A wheel's fixed axle lies in an open slot of an aluminium arm, and this piece holds it down so that it can neither lift nor turn.

The axle is 16 mm across with a level flat on top, 10.6 wide. Take the middle of that flat as datum. The arm is 22 wide, and its two lugs lie 0.5 below the flat. They have M6 threads 15 mm ahead of and behind the middle. Each screw is tightened to 4.5 kN. The motor's peak torque about the axle is 25.5 N m, in both directions. The tyre runs 2.5 mm from one side of the arm, so stay within 24 mm of width.

It works indoors, near the floor. Yearly need: 300.

This is a short beam: two screws pull its ends down and the axle's flat holds up its middle. The clamp must outweigh the torque. Two screws give 9 kN, and over half the flat's width, 5.3 mm, that resists 48 N m against 25.5.

The same clamp sets the thickness. From screw to flat's edge is 9.7 mm, so each side bends with 4,500 × 9.7 = 44 N m. A section of 22 x 9.53 sees 131 MPa, within the 235 of mild steel. Plate of 6.35 would see about 295 and yield.

So it is a flat piece, 22 x 48, laser cut from 9.53 plate. The two holes are drilled to 6.6. It stays flat underneath, because the 0.5 gap over the lugs already ensures that it bears on the axle. Tumbling takes off the edges, and zinc keeps it from rusting.

The model, in build123d:

```python
"""Axle cap."""

from build123d import *

PLATE_10 = 9.53
CLEAR = {2.5: 2.9, 3: 3.4, 4: 4.5, 5: 5.5, 6: 6.6}
SIDES = (1, -1)
ARM_W = 22
CAP_SCREWS, CAP_L = 30, 44


def round_holes(points, d):
    with Locations(*points):
        Circle(d / 2, mode=Mode.SUBTRACT)


with BuildPart() as cap:
    with BuildSketch():
        RectangleRounded(ARM_W, CAP_L + 4, 3)
        round_holes([(0, s * CAP_SCREWS / 2) for s in SIDES], CLEAR[6])
    extrude(amount=PLATE_10)

result = cap.part
```
